A crossed roller bearing, 60 x 90 x 13 mm, sits in the aluminium front cover of a rotary table, and its outer ring must be held there without play. Measure from that ring's rear face. The cover's end face, 90 mm inside and 116 mm outside, lies 2 mm further back, and the ring may be up to 0.075 mm narrow. Only its land from 82 to 90 mm may be touched.

A 74 mm shaft flange turns in the middle from 6 mm on, and the motor's potting starts at 14 mm. The work tilts the bearing with 26.5 N m. The place is dry, and 200 are needed a year.

To keep the bearing ring seated against 26.5 N m, the clamp must press with at least 2 x 26.5 / 0.043 = 1.2 kN. Eight M4 screws on a 102 mm circle, at 1.5 N m each, give about 15 kN.

They pull 8 mm outside the land's middle and so twist the ring with 15,000 x 8 / 2π = 19 N m. Its flange is 15 mm wide and 6 mm thick; at a 4.5 mm screw hole that makes about 300 MPa. That is about where aluminium 6061 yields, so the ring is turned from quenched and tempered 42CrMo4 tube and drilled.

A spigot 2.3 mm long reaches the bearing and leaves 0.3 mm under the flange, so even a narrow bearing ring is clamped first. The 82 mm bore clears the shaft's flange by 4 mm all round. With their heads, the screws end 12.3 mm back, short of the potting.

The part in FreeCAD (millimetres):

```python
"""Clamp ring."""

from math import cos, radians, sin

import FreeCAD as App
import Part
from FreeCAD import Vector

REAR = Vector(0, 1, 0)
LEAD_IN = 0.5
CLAMP_GAP = 0.3  # lets a flange bear on its bearing ring, which may be 0.075 narrow
CLEAR = {2.5: 2.9, 3: 3.4, 4: 4.5, 5: 5.5}  # ISO 273 medium


def circle_of(count, pcd, y, first=0):
    """Evenly spaced points round the axis."""
    angles = [radians(first + 360 * k / count) for k in range(count)]
    return [Vector(pcd / 2 * cos(a), y, pcd / 2 * sin(a)) for a in angles]


def stepped(start, *steps, bore=False, edge=LEAD_IN):
    """The (radius, y) outline of diameters that each end at a y, with a lead-in on every proud corner."""
    way, points = (1 if bore else -1), []
    for k, (d, end) in enumerate(steps):
        r = d / 2
        before, after = (steps[j][0] / 2 if 0 <= j < len(steps) else r + way * 2 for j in (k - 1, k + 1))
        first, last = (min(edge, max(way * (other - r), 0)) for other in (before, after))
        points += [(r + way * first, start), (r, start + first), (r, end - last), (r + way * last, end)]
        start = end
    return list(dict.fromkeys(points))


MAIN_D = 90
MAIN_W = 13
MAIN_OUTER_LAND = 82
MAIN_Y = 31
PILOT_END = 46
CLAMP_Y, CLAMP_D, CLAMP_PCD, CLAMP_T = MAIN_Y + MAIN_W, 112, 102, 6
CLAMP_SPIGOT = PILOT_END + CLAMP_GAP - CLAMP_Y
CLAMP_L = CLAMP_SPIGOT + CLAMP_T
CLAMP_OUTSIDE = stepped(0, (MAIN_D - 0.2, CLAMP_SPIGOT), (CLAMP_D, CLAMP_L))
CLAMP_INSIDE = stepped(0, (MAIN_OUTER_LAND, CLAMP_L), bore=True)
HALF_STEP = 22.5  # between the holes of a circle of eight
CLAMP_HOLES = circle_of(8, CLAMP_PCD, CLAMP_L, HALF_STEP)


def section(outside, inside):
    """Half the section of a round piece."""
    points = [Vector(r, y, 0) for r, y in [*outside, *reversed(inside)]]
    return Part.Face(Part.makePolygon(points + points[:1]))


clamp = section(CLAMP_OUTSIDE, CLAMP_INSIDE).revolve(Vector(0, 0, 0), Vector(0, 1, 0), 360)
clamp = clamp.cut([Part.makeCylinder(CLEAR[4] / 2, CLAMP_T, p, REAR * -1) for p in CLAMP_HOLES])

result = clamp
Part.show(result)
```
